- Closes the side of a robot's wrist. One side holds a gear train in oil, the other a loop of cables; the same piece should fit both.
- Datum: the bend axis; x forward, z up, and the cover's joint face.
- The wrist's rim follows a band round five circles (x, z, radius): (0, 0, 122), (-230, ±31, 76) and (-335, ±56, 40). It is 15 mm wide and carries a rubber gasket.
- M6 threads at (10, ±114), (99, ±57), (-115, ±107), (-234, ±99) and (-360, ±77).
- The gears stand up to 7.8 mm beyond the joint face.
- Wrist and load hang three metres out, so every kilogram counts.
- Knocks, splashes and cement dust outside.
- 600 a year.

I need a shallow lid, about half a metre long, that is stiff enough to squeeze a gasket and light. At 600 a year a die-casting tool of this size is hard to justify, so it is sand-cast flat in aluminium A356. Only the joint face and screw seats are milled.

The outline follows the wrist's band exactly. Since that is symmetrical above and below the axis, the cover turned over fits the other side, and one pattern serves both.

It stands 16 mm high with a 6 mm roof, so the room inside is 10 mm deep and clears the gears by 2.2 mm. The rim is 16 mm wide, to cover the 15 mm gasket.

Ten M6 screws sit in 12 mm spot faces, 10 mm above the joint. Their heads lie in the rim and end flush with the top. On the outer side the rounded edge cuts into the spot faces, and there each head stands a good 2 mm above what is left of their wall. The outer edge is rounded by 6 mm, and the sides have 1.2° of draft.

The model, in CadQuery:

```python
"""Wrist cover."""

import math
import cadquery as cq

DRAFT = 1.2
STOCK = 4
CLEAR = {3: 3.4, 4: 4.5, 5: 5.5, 6: 6.6, 8: 9, 10: 11, 12: 13.5, 16: 17.5, 24: 25}


def polar(r, angle):
    return r * math.cos(math.radians(angle)), r * math.sin(math.radians(angle))


COVER_WALL = 6
CHEEK = [(0, 0, 122), (-230, 31, 76), (-335, 56, 40), (-335, -56, 40), (-230, -31, 76)]
CHEEK_RIM = 15
WRIST_COVER = 16
CHEEK_SCREWS = []
for (x, z, r), turns in zip(CHEEK, ((-85, -30, 30, 85), (93,), (140,), (220,), (267,))):
    for a in turns:
        u, v = polar(r - CHEEK_RIM / 2, a)
        CHEEK_SCREWS.append((x + u, z + v))
CHEEK_SCREWS += [(-115, s * 107) for s in (-1, 1)]
WRIST_COVER_SEAT = 10


def side_left(y):
    return cq.Workplane(cq.Plane(origin=(0, y, 0), xDir=(1, 0, 0), normal=(0, 1, 0)))


def belt(plane, wheels, grow=0):
    """The outline of a band laid anticlockwise round circles (u, v, radius)."""
    wheels = [(u, v, r + grow) for u, v, r in wheels]
    runs = []
    for (ua, va, ra), (ub, vb, rb) in zip(wheels, wheels[1:] + wheels[:1]):
        du, dv = ub - ua, vb - va
        normal = math.degrees(math.atan2(dv, du) - math.acos((ra - rb) / math.hypot(du, dv)))
        (pu, pv), (qu, qv) = polar(ra, normal), polar(rb, normal)
        runs.append(((ua + pu, va + pv), (ub + qu, vb + qv)))
    outline = plane.moveTo(*runs[0][0])
    for (_, end), (following, _) in zip(runs, runs[1:] + runs[:1]):
        outline = outline.lineTo(*end).tangentArcPoint(following, relative=False)
    return outline.close()


def pillow(outline, height, edge):
    """A cast block, drafted away from its foot, with rounded top edges."""
    return outline.extrude(height, taper=DRAFT).faces(">Y").edges().fillet(edge)


skin = pillow(belt(side_left(-STOCK), CHEEK), WRIST_COVER + STOCK, 6)
room = pillow(belt(side_left(-STOCK), CHEEK, -CHEEK_RIM - 1), WRIST_COVER + STOCK - COVER_WALL, 5)
foot_stock = cq.Workplane("XZ").center(-130, 0).rect(520, 260).extrude(STOCK + 4)

cover = skin.cut(room).cut(foot_stock)

# screw holes with spot faces
result = (
    cover.copyWorkplane(side_left(WRIST_COVER))
    .pushPoints(CHEEK_SCREWS)
    .cboreHole(CLEAR[6], 12, WRIST_COVER - WRIST_COVER_SEAT)
)
```
